The main crosspiece of a robot's sprung front bumper carries a glued-on contact strip, 22 mm high, along its whole front. It is welded to the front of a curved aluminium plate, 990 mm in radius and reaching 13.8° to each side. A sensor window in that plate starts 16 mm above the beam's centreline. Round tubes are welded on 384 mm out above and 371 mm out below. On the back, each side takes a bracket with M4 screws at 18.1° and 21° on the same curve; two 4.2 mm tapping screws enter through the plate 50 mm either side of the middle, and the strip's lead passes at the middle. The strip must cover the tyres to about 390 mm each side, within a body 850 mm wide. The frame backs the bumper 267 mm from the middle, and an end may be pushed with 1,230 N. Fifty a year, outdoors.

The strip is 22 mm high, and the window leaves 16 mm above the centreline. A 25 mm square tube suits both: 17 mm of its front is flat for the glue, and it reaches 12.5 mm up, so 3.5 mm stays free.

The worst case is a push on one end. From the frame's stop at 267 mm to the end at 391 mm is 124 mm, so 1,230 N gives 153 N m. A 25 x 25 x 2 tube would see about 130 N/mm². 6063-T6 bears about 170 there. Where the plate's weld ends, about 30 mm further in, the bending can be just as great, but heat softens 6063-T6 and it bears only about 65. Such a tube is too weak there by half, and a hard push on an end could bend it for good. The tube is therefore 25 x 25 x 3 in 6082-T6, its outer corners kept at 4 mm: it sees about 96 N/mm² and bears about 125 beside a MIG weld. TIG, with which the bumper is welded, softens it further, to about 100, so there is little to spare. It is 19 mm wide inside, so the designer of its end plugs is asked for plugs that suit a 25 x 25 x 3 tube. A hard push on an end is still to be tested.

The tube is bent to a centreline radius of 1,002.5 mm, so its back lies on the plate. Beyond 21.2° it runs straight for 31 mm at each end. Four holes in the back take M4 rivet nuts. The two 3.4 mm screw pilots are drilled through plate and beam together after welding, so they line up. A 6 mm hole passes the lead.

The model, in OpenSCAD:

```openscad
// Bumper beam. It faces -y; z = 0 is the ground, 175 below its centreline, and the centre of its bend radius lies at y = 1000.

$fn = 96;

BOW = 1000;
PIPE = 20;
BEAM = 25;
BEAM_Z = 175;
BEAM_SWEEP = 21.2;
BEAM_END = 31;
BEAM_WALL = 3;  // in 6082-T6, to bear an end push beside the plate's weld
BEAM_CORNER = 4;
FACE_R = BOW - PIPE / 2;
FACE_T = 3;
SLOT_ANGLE = 18.1;
SLOT_SCREW_AT = [0, 50];
INSERT_SCREW_X = 50;
RIVET_NUT = [6, 7];  // M4: hole, head
SIDES = [1, -1];
eps = 0.1;

// Corner points of a rounded square, counterclockwise
function rounded_square(size, corner, steps = $fn / 8) = [
    for (q = [0:3], i = [0:steps])
        let (a = 90 * (q + i / steps), c = size / 2 - corner)
        [(q == 0 || q == 3 ? c : -c) + corner * cos(a),
         (q < 2 ? c : -c) + corner * sin(a)]
];

// The beam's path as [angle on the bow, straight run along the tangent]
function beam_path(end) = [
    [-BEAM_SWEEP, -end],
    for (i = [0:$fn]) [BEAM_SWEEP * (2 * i / $fn - 1), 0],
    [BEAM_SWEEP, end]
];

// A solid bar of rounded square section along the beam's path
module bar(size, corner, end) {
    section = rounded_square(size, corner);
    path = beam_path(end);
    n = len(section);
    m = len(path);
    points = [
        for (s = path, p = section)
            let (r = FACE_R + BEAM / 2 + p[0])
            [r * sin(s[0]) + s[1] * cos(s[0]),
             BOW - r * cos(s[0]) + s[1] * sin(s[0]),
             BEAM_Z + p[1]]
    ];
    faces = [
        [for (i = [n - 1:-1:0]) i],
        for (k = [0:m - 2], i = [0:n - 1])
            let (j = (i + 1) % n)
            [(k + 1) * n + j, (k + 1) * n + i, k * n + i, k * n + j],
        [for (i = [0:n - 1]) (m - 1) * n + i]
    ];
    polyhedron(points, faces, convexity = 4);
}

// A hole along z, with a countersink or 0
module drill(d, depth, sink = 0) {
    translate([0, 0, -2])
        cylinder(d = d, h = depth + 2);
    if (sink > 0)
        translate([0, 0, -eps])
            cylinder(r1 = sink / 2 + eps, r2 = 0, h = sink / 2 + eps);
}

// A place on the bumper's curve: x along it, y up, z forward
module bowed(angle, z, r = BOW) {
    translate([0, BOW, z])
        rotate([0, 0, angle])
            translate([0, -r, 0])
                rotate([90, 0, 0])
                    children();
}

function bow_angle(x, r = FACE_R - FACE_T / 2) = asin(x / r);

module beam_holes() {
    for (side = SIDES) {
        for (along = SLOT_SCREW_AT)
            bowed(side * (SLOT_ANGLE + bow_angle(along)), BEAM_Z, FACE_R)
                drill(RIVET_NUT[0], BEAM_WALL + 1, RIVET_NUT[1]);

        // the pilots go through plate and beam together
        translate([side * INSERT_SCREW_X,
                   BOW - (FACE_R - FACE_T) * cos(bow_angle(INSERT_SCREW_X, FACE_R - FACE_T)),
                   BEAM_Z])
            rotate([90, 0, 0])
                drill(3.4, FACE_T + BEAM_WALL + 1);
    }

    // the safety edge's lead passes here
    bowed(0, BEAM_Z, FACE_R)
        drill(6, BEAM + 1);
}

difference() {
    bar(BEAM, BEAM_CORNER, BEAM_END);
    bar(BEAM - 2 * BEAM_WALL, BEAM_CORNER - BEAM_WALL, BEAM_END + eps);
    beam_holes();
}
```
